- Carries the code disc of an optical encoder, and is turned by a motor through a small coupling at up to 3,000 rpm.
- Datum: the rear bearing's rear face. Plus is toward the motor.
- Two bearings, 8 x 16 x 5, at 0 to 5 and 9.5 to 14.5, with a 4.5 mm spacer after each. A standard 8 mm circlip, in a 0.9 mm groove from 19, closes the row. Inner rings are 10.6 mm across; seals lie outside them.
- Coupling hub: bore 6, from 21.9 to 28.2. It must stop there and go on at a known angle.
- Glass disc: 39 mm across, bore 13, 1 mm thick, front face at -3. It is shifted until it runs true within 0.003, then bonded.
- A 6 x 2.5 mm magnet at the rear end is read through the circuit board, whose face is at -5.6.
- 5,000 a year.

The magnet's field must reach the board and not leak away into the spindle, so the steel is 303 stainless, which is nearly non-magnetic and turns well. The bearing journal is ground to 8.005 mm, a light press in both inner rings.

Behind the datum a 10 mm collar supports the inner ring without touching the seal. A 20 mm flange, 2 mm thick, follows and ends at -3 as the disc's seat. The pilot beyond it is 12.6 mm in the disc's 13 mm bore. That gives 0.2 mm a side for centring, while the flange keeps the disc square.

The magnet sits in a pocket in the rear end. The spindle ends at -4.5, 1.1 mm off the board.

At the motor end the journal steps down to a 5.98 mm stub at 21.9. The hub stops on that shoulder, and a flat on the stub sets its angle and takes a set screw.

The part in FreeCAD (millimetres):

```python
"""Encoder spindle, built along z from the brief's datum, plus toward the motor.

Names that end in _AT are places along the motor's axis, from the face of its mounting flange.
"""

import FreeCAD as App
import Part
from FreeCAD import Vector

LEAD = 0.5  # lead-in chamfer
SMALL_TIGHT = 0.005
FRONT_L = 27
SHEET_T, SHEETS = 0.5, 123
STACK_L = SHEET_T * SHEETS
PLATE_T = 2.5
STACK_FRONT_AT = -FRONT_L - PLATE_T
STACK_REAR_AT = STACK_FRONT_AT - STACK_L
BOND = 0.05
REAR_AT, REAR_L = STACK_REAR_AT - PLATE_T, 61.5
BASE_AT = REAR_AT - REAR_L
SMALL_BEARING, SMALL_FRONT, SMALL_REAR = (8, 16, 5), 2.5, 12  # 688
SPACER = (8.1, 10, SMALL_REAR - SMALL_FRONT - SMALL_BEARING[2])  # between the inner rings, and between ring and circlip
HUB_END = SMALL_REAR + SMALL_BEARING[2]
SPINDLE_D, SPINDLE_COLLAR_D, SPINDLE_FLANGE_D, SPINDLE_FLANGE_T = SMALL_BEARING[0] + SMALL_TIGHT, 10, 20, 2
SPINDLE_AT = BASE_AT - HUB_END  # its shoulder
DISC_BORE = 13
DISC_T = 1
DISC_SEAT = 3
DISC_PLAY = 0.2  # a side: the disc is shifted on its flange until its tracks run true within 0.003, then bonded
TURN_MAGNET_D, TURN_MAGNET_T = 6, 2.5  # two sensors on the board count its turns, also on the battery
COUPLING_HUB_L = 6.3
COUPLING_DISC_T = 9.4
COUPLING_AT, END_FLOAT = -134, 0.4  # motor-side face of the coupling's middle disc, and the gap between that disc and the spindle's hub
ENCODER_HUB_AT = COUPLING_AT - COUPLING_DISC_T - END_FLOAT
STUB_D, STUB_L, STUB_FLAT, FLAT_L = 6, 5.8, 2.5, 5  # on shaft and spindle: each hub stops on a shoulder and is clocked by a flat
SMALL_CLIP = dict(groove=7.6, slot=0.9, thick=0.8, lug=3.2, band=1.5, hole=1.2, gap=1.8)  # DIN 471 8 x 0.8
STUB_R = STUB_D / 2 - 0.01


def half_section(*corners):
    """Half of a round piece, as (radius, z) corners."""
    points = [Vector(radius, 0, z) for radius, z in corners]
    return Part.Face(Part.makePolygon(points + points[:1]))


SPINDLE_STUB = ENCODER_HUB_AT - COUPLING_HUB_L - SPINDLE_AT
SPINDLE_L = SPINDLE_STUB + STUB_L
SPINDLE_CLIP = HUB_END - SMALL_FRONT + SPACER[2]
SPINDLE_TAIL = DISC_SEAT + DISC_T + LEAD

r, groove, pilot = SPINDLE_D / 2, SMALL_CLIP["groove"] / 2, DISC_BORE / 2 - DISC_PLAY
clip, flange = SPINDLE_CLIP + SMALL_CLIP["slot"], SPINDLE_FLANGE_T - DISC_SEAT
spindle = half_section((0, SPINDLE_L), (STUB_R - LEAD, SPINDLE_L), (STUB_R, SPINDLE_L - LEAD), (STUB_R, SPINDLE_STUB), (r - 0.3, SPINDLE_STUB),
                       (r, SPINDLE_STUB - LEAD), (r, clip), (groove, clip), (groove, SPINDLE_CLIP), (r, SPINDLE_CLIP), (r, 0),
                       (SPINDLE_COLLAR_D / 2, 0), (SPINDLE_COLLAR_D / 2, flange), (SPINDLE_FLANGE_D / 2, flange), (SPINDLE_FLANGE_D / 2, -DISC_SEAT),
                       (pilot, -DISC_SEAT), (pilot, 0.3 - SPINDLE_TAIL), (pilot - 0.3, -SPINDLE_TAIL), (0, -SPINDLE_TAIL)
                       ).revolve(Vector(0, 0, 0), Vector(0, 0, 1), 360)
spindle = spindle.cut(Part.makeCylinder(TURN_MAGNET_D / 2 + BOND, TURN_MAGNET_T, Vector(0, 0, -SPINDLE_TAIL)))
# flat for the coupling
spindle = spindle.cut(Part.makeBox(STUB_D, STUB_D, FLAT_L, Vector(-STUB_D / 2, STUB_FLAT, SPINDLE_L - FLAT_L)))

result = spindle
Part.show(result)
```
